Along a robot's floor track, a cover of 2 mm sheet, 400 mm wide with its long edges folded down, has to be held up at each end while the carriage passes round it on both sides. From the track's middle and the floor, the cover's underside lies at 318 with M5 screws 150 each side, and the support is fixed to an upright plate with M8 threads at 196, 30 each side. The carriage's moving shoes come in to 95 from the middle and up to 282, its upright cheeks stand at 205, the buffers at the track's two ends, 50 mm in diameter, reach in under the support at 140 each side and 267 up, and the load is half of a 7 kg cover; 1,600 supports are needed a year in a booth with paint mist.

The carriage leaves only a narrow way up the middle and a low space above its shoes, so the support is a T. Its stem is 100 mm wide, 45 mm clear of the shoes on each side. The bar runs from 294 to 318 mm above the floor, 12 mm over the shoes and 2 mm over the buffers at rest, and its ends stop at 190, 8 mm inside the cover's folded edges and 15 mm short of the cheeks. The 2 mm is too little: a carriage that runs into the buffers at full speed squeezes their 70 mm length by some 10 mm or more, and at 10 mm their radius has swelled from 25 to 25 × √(70/60) = 27 mm, against the bar. The bar's underside must rise from 294 to 300, which gives the buffers 8 mm and still leaves 4 mm of steel under the holes for the cover's screws.

The load would allow thinner metal. The plate is 10 mm because the cover's M5 screws go into its top edge, 11 mm deep, and this leaves 2.5 mm beside each thread. Tapping the edge saves a folded flange or welded nuts.

S235 is laser-cut to the outline in one piece, then drilled and tapped. Two 9 mm holes take the M8 screws. Paint protects it.

CAD program (build123d, mm):

```python
"""Cover carrier, drawn lying flat: x is from the track's middle, y is the height above the floor."""

import math
from typing import NamedTuple
from build123d import *

PITCH = {3: 0.5, 4: 0.7, 5: 0.8, 6: 1, 8: 1.25, 10: 1.5, 12: 1.75, 16: 2, 24: 3}
CLEARANCE = {3: 3.4, 4: 4.5, 5: 5.5, 6: 6.6, 8: 9, 10: 11, 12: 13.5, 16: 18}
COUNTERBORE = {3: 6.5, 4: 8, 5: 10, 6: 11, 8: 15, 10: 18, 12: 20, 16: 32}
DRILL_POINT = 140
WAYS = {"+X": (1, 0, 0), "-X": (-1, 0, 0), "+Y": (0, 1, 0), "-Y": (0, -1, 0), "+Z": (0, 0, 1), "-Z": (0, 0, -1)}


def corners(a, b, x=0, y=0):
    return [(x + i * a / 2, y + j * b / 2) for i, j in ((-1, -1), (1, -1), (1, 1), (-1, 1))]


def on(way, level, points=((0, 0),)):
    """Places on the face that looks that way, z out of the metal; points are given on the two other axes."""
    k = "XYZ".index(way[1])
    return [Plane((*p[:k], level, *p[k:]), (0, 1, 0) if k == 0 else (1, 0, 0), WAYS[way]).location for p in points]


class Holes(NamedTuple):
    places: list
    d: float
    depth: float  # of the full diameter
    drill: float
    drilled: float  # depth of the drill
    kind: str = "plain"
    pitch: float = 0
    sink: tuple = (0, 0)  # counterbore: diameter, depth
    through: bool = True
    point: float = DRILL_POINT

    @property
    def seats(self):
        return [p * Pos(0, 0, -self.sink[1]) for p in self.places]


def clear(places, m, depth, sunk=0):
    return Holes(places, CLEARANCE[m], depth, CLEARANCE[m], depth, sink=(COUNTERBORE[m], sunk))


def tapped(places, m, depth, through=False, pitch=None, drilled=None):
    pitch = pitch or PITCH[m]
    return Holes(places, m, depth, round(m - pitch, 1), drilled or depth + (0 if through else 2 * pitch), "tapped", pitch, through=through)


MODULE = 960
BULKHEAD_T = 15
BED_GAP = 3
BEAM = dict(w=120, h=200, wall=12, r=18, length=MODULE - 2 * (BULKHEAD_T + BED_GAP))
COVER_TOP = 320
COVER_T = 2
CARRIER_T, CARRIER_TOP = 10, COVER_TOP - COVER_T
COVER_SCREWS = corners(300, BEAM["length"] - CARRIER_T)
CARRIER_HALF = [(50, 178), (50, 294), (190, 294), (190, CARRIER_TOP)]
CARRIER_SCREWS = [(-30, 196), (30, 196)]
CARRIER_HOLES = {"cover": tapped(on("+Y", CARRIER_TOP, [(x, CARRIER_T / 2) for x, y in COVER_SCREWS[:2]]), 5, 11),
                 "bulkhead": clear(on("+Z", CARRIER_T, CARRIER_SCREWS), 8, CARRIER_T)}


def broken(profile):
    """A profile's corners, with the chamfers that a third number above 0 asks for."""
    points = []
    for before, (r, z, *size), after in zip(profile[-1:] + profile[:-1], profile, profile[1:] + profile[:1]):
        if size and size[0] > 0:
            points += [(r + (p[0] - r) * size[0] / math.dist(p[:2], (r, z)), z + (p[1] - z) * size[0] / math.dist(p[:2], (r, z))) for p in (before, after)]
        else:
            points.append((r, z))
    return points


def outline(profile, plane=Plane.XY):
    """A sketch through corners (u, v); a third number is a chamfer there or, below 0, a radius."""
    with BuildSketch(plane, mode=Mode.PRIVATE) as sketch:
        with BuildLine():
            Polyline(*broken(profile), close=True)
        make_face()
        for u, v, *size in profile:
            if size and size[0] < 0:
                fillet(sketch.vertices().sort_by_distance((u, v, 0))[0], -size[0])
    return sketch.sketch


def turned(profile, plane=Plane.XY, mode=Mode.ADD):
    """Revolves a profile (r, z) about the plane's z."""
    revolve(outline(profile, Plane(plane.origin, plane.x_dir, -plane.y_dir)), Axis(plane.origin, plane.z_dir), mode=mode)


def drill(*patterns):
    cutters = []
    for h in patterns:
        point = 0 if h.through else h.drill / 2 / math.tan(math.radians(h.point / 2))
        mouth = [(h.sink[0] / 2, 0), (h.sink[0] / 2, -h.sink[1]), (h.d / 2, -h.sink[1])] if h.sink[1] else [(h.d / 2, 0)]
        core = [(h.drill / 2, -h.depth), (h.drill / 2, -h.drilled)] if h.drilled > h.depth else []
        with BuildPart(mode=Mode.PRIVATE) as cutter:
            turned([(0, 0), *mouth, (h.d / 2, -h.depth), *core, (0, -h.drilled - point)])
        cutters += [place * cutter.part.solid() for place in h.places]
    add(cutters, mode=Mode.SUBTRACT)


with BuildPart() as part:
    extrude(outline(CARRIER_HALF + [(-x, y) for x, y in CARRIER_HALF[::-1]]), CARRIER_T, dir=(0, 0, 1))
    drill(*CARRIER_HOLES.values())

result = part.part
```
